Carbon struts, 40 mm in diameter, tie the motor mounts of a large drone into a ring. Design the end fitting that joins a horizontal strut to its mount, which consists of two level plates 62 mm apart with the strut's axis midway. One vertical M6 screw comes through each plate, on a common line across the strut's axis, and reaches up to 9 mm past the plate's inner face. As the worst case, assume that the strut takes half of one rotor's 250 N lift while the next rotor gives none: 125 N vertically and 74 N m of bending at the screws. The strut must have a definite stop in the fitting. Rain and fertiliser reach it; the yearly need is 400.

The bending sets the layout: two screws 62 mm apart take 74 N m as a pair of forces of 1.2 kN. A collar with one boss up and one down reaches both plates directly, so no spacers are needed. It is milled from 6061-T6 flat bar and anodised.

The collar is 52 mm across and 40 mm long. Its 40.2 mm bore leaves 0.1 mm all round for epoxy and ends at a 2 mm lip with a 36 mm opening, which stops the strut. A small chamfer at the mouth leads the tube in.

The bosses are 20 mm wide and blend into the collar with 9 mm radii. Each gives about 10.9 mm of M6 thread before the bore, so a screw that reaches 9 mm in stops short of the carbon.

CAD program (build123d, mm):

```python
"""Strut socket. The strut's axis is z and the screws' vertical line runs along y; the origin is the middle of the lip's outer face."""

from build123d import *

GLUE_GAP = 0.2  # on the diameter
TUBE_D = 40  # the strut
NODE_HALF = 31
SOCKET_LENGTH = 40
SOCKET_D = 52
SOCKET_BOSS = 20
SOCKET_LIP, SOCKET_LIP_D = 2, 36
UP = (Align.CENTER, Align.CENTER, Align.MIN)
CUT = Mode.SUBTRACT


def socket_sketch():
    with BuildSketch() as sketch:
        Circle(SOCKET_D / 2)
        Rectangle(SOCKET_BOSS, 2 * NODE_HALF)
        fillet([v for v in sketch.vertices() if abs(v.X) < SOCKET_BOSS and abs(v.Y) < NODE_HALF - 1], 9)
    return sketch.sketch


with BuildPart() as socket:
    extrude(socket_sketch(), SOCKET_LENGTH)
    Hole(SOCKET_LIP_D / 2)
    with Locations((0, 0, SOCKET_LIP)):
        Cylinder((TUBE_D + GLUE_GAP) / 2, SOCKET_LENGTH, align=UP, mode=CUT)
    with Locations((0, 0, SOCKET_LENGTH - 0.5)):
        Cone((TUBE_D + GLUE_GAP) / 2, (TUBE_D + GLUE_GAP) / 2 + 0.5, 0.5, align=UP, mode=CUT)
    with Locations(Plane.XZ * Pos(0, SOCKET_LENGTH / 2)):
        Hole(6 / 2)

result = socket.part
```
